In an extending gripper head, two cup carriers slide out of a folded sheet housing, one to each end. Each block guides one shaft of either carrier, and the shafts have to stay parallel although folded walls may lean by a degree.

- Housing: inner wall faces at y = ±97, 3 mm aluminium.
- Shafts: 20 mm, along y, at x = 137 (out through the wall at -y) and x = 185 (out at +y), at one height. With the carriers closed, both also stand out through the opposite wall.
- Each runs in two ball bushings, 28 mm outside and 30 mm long, as far apart as half the housing allows.
- Up to 680 N on an outer bushing, with the carrier fully out and the robot lifting.
- Free space: x = 112 to 209; 23 mm above and 24 mm below the shafts' axes. From 20 mm below the axes, nuts and bolts of the side wall reach in to x = 203. Screws in the deck come down to 21 mm above the axes over the second block, and to 17 mm beside it, at x = -120 and -148, y = -62.
- Two blocks per head, 24 a year.

If each bushing pair hung on one wall, that wall's lean would aim the shaft. This block spans the housing instead, so the positions of the holes in both walls set its direction.

It is two 35 mm square bars side by side, one from each wall to 13 mm past the middle, joined there over 26 mm. Each bar is bored 28 mm right through for its two bushings, which leaves 3.5 mm of wall. I mill it from 6061 and set up both bores on the same faces, so the shafts in one block come out parallel. The two shafts of one carrier run in different blocks, though, and the M5 screws have 0.25 mm of play each way in the wall's 5.5 mm holes. They are tightened only after the carriers have been run in and out, so that the blocks line up.

One end has four M5 threads in a 26 mm square and is screwed to its wall. The other stops 1 mm short of the opposite wall and has two 5 mm dowel holes. Dowels hold it sideways, and the gap keeps it from forcing the sheet apart.

The model, in OpenSCAD:

```openscad
// Bush block. It guides one shaft of each carrier and spans the housing: screwed to one wall, dowelled in the other. Holes aim the shafts, and no fold does.

$fn = 96;
eps = 0.01;

LEAD_IN = 0.5;
COARSE_5 = 0.8;
SHORT_TAP = 11;
HOUSING_HALF = 100;
ALU = 3;
SHAFT_X = [137, -185];
BLOCK_SIDE = 35;
BLOCK_LAP = 13;
BLOCK_GAP = 1;
BLOCK_BLEND = 8;
BLOCK_PATTERN = 26;
BLOCK_PIN = 5;
BUSHING_D = 28;
BLOCK_SCREWS = [for (a = [-1, 1], b = [-1, 1]) [a * BLOCK_PATTERN / 2, b * BLOCK_PATTERN / 2]];
NOSE_Y = ALU - HOUSING_HALF;
BACK = [-90, 0, 0];
FRONT = [90, 0, 0];

// Places whose z points along up.
module at(points, up) {
    for (p = points) translate(p) rotate(up) children();
}

// A hole down from a face at z = 0.
module drill(d, deep, tip = false) {
    rotate_extrude()
        polygon([
            [0, eps],
            [0, -deep - (tip ? 0.3 * d : 0)],
            [d / 2, -deep],
            [d / 2, eps]
        ]);
}

// A reamed or bored hole, with a lead-in where it starts.
module seat(d, deep) {
    drill(d, deep);
    translate([0, 0, -LEAD_IN - eps])
        cylinder(h = LEAD_IN + 2 * eps, r1 = d / 2 - eps, r2 = d / 2 + LEAD_IN + eps);
}

// Blind: the dowel stops where the reamer does.
module dowel_seat(d, deep) {
    drill(d - 0.2, deep + 1, tip = true);
    seat(d, deep);
}

// Blind thread, drilled three pitches deeper.
module tap(d, deep, pitch) {
    drill(d - pitch, deep + 3 * pitch, tip = true);
    drill(d, deep);
}

// Two bars side by side, each from one wall to just past the middle.
module bush_block_outline() {
    half = BLOCK_SIDE / 2;
    inner = SHAFT_X[0];
    outer = -SHAFT_X[1];
    wall = -NOSE_Y;
    offset(r = -BLOCK_BLEND) offset(delta = BLOCK_BLEND)
        polygon([
            [inner - half, -wall],
            [inner + half, -wall],
            [inner + half, -BLOCK_LAP],
            [outer + half, -BLOCK_LAP],
            [outer + half, wall - BLOCK_GAP],
            [outer - half, wall - BLOCK_GAP],
            [outer - half, BLOCK_LAP],
            [inner - half, BLOCK_LAP]
        ]);
}

rear = -NOSE_Y - BLOCK_GAP;

// The screws of this block, in the wall at -y.
block_screws = [for (s = BLOCK_SCREWS) [SHAFT_X[0] + s[0], NOSE_Y, s[1]]];

// The dowels of this block, in the wall at +y.
block_pins = [for (s = BLOCK_SCREWS) if (s[1] < 0) [-SHAFT_X[1] - s[0], rear, s[1]]];

difference() {
    linear_extrude(height = BLOCK_SIDE, center = true) bush_block_outline();

    // The bores run out through the inner ends of the bars.
    at([[SHAFT_X[0], NOSE_Y, 0]], FRONT) seat(BUSHING_D, BLOCK_LAP - NOSE_Y + eps);
    at([[-SHAFT_X[1], rear, 0]], BACK) seat(BUSHING_D, BLOCK_LAP + rear + eps);

    at(block_screws, FRONT) tap(5, SHORT_TAP, COARSE_5);
    at(block_pins, BACK) dowel_seat(BLOCK_PIN, SHORT_TAP);
}
```
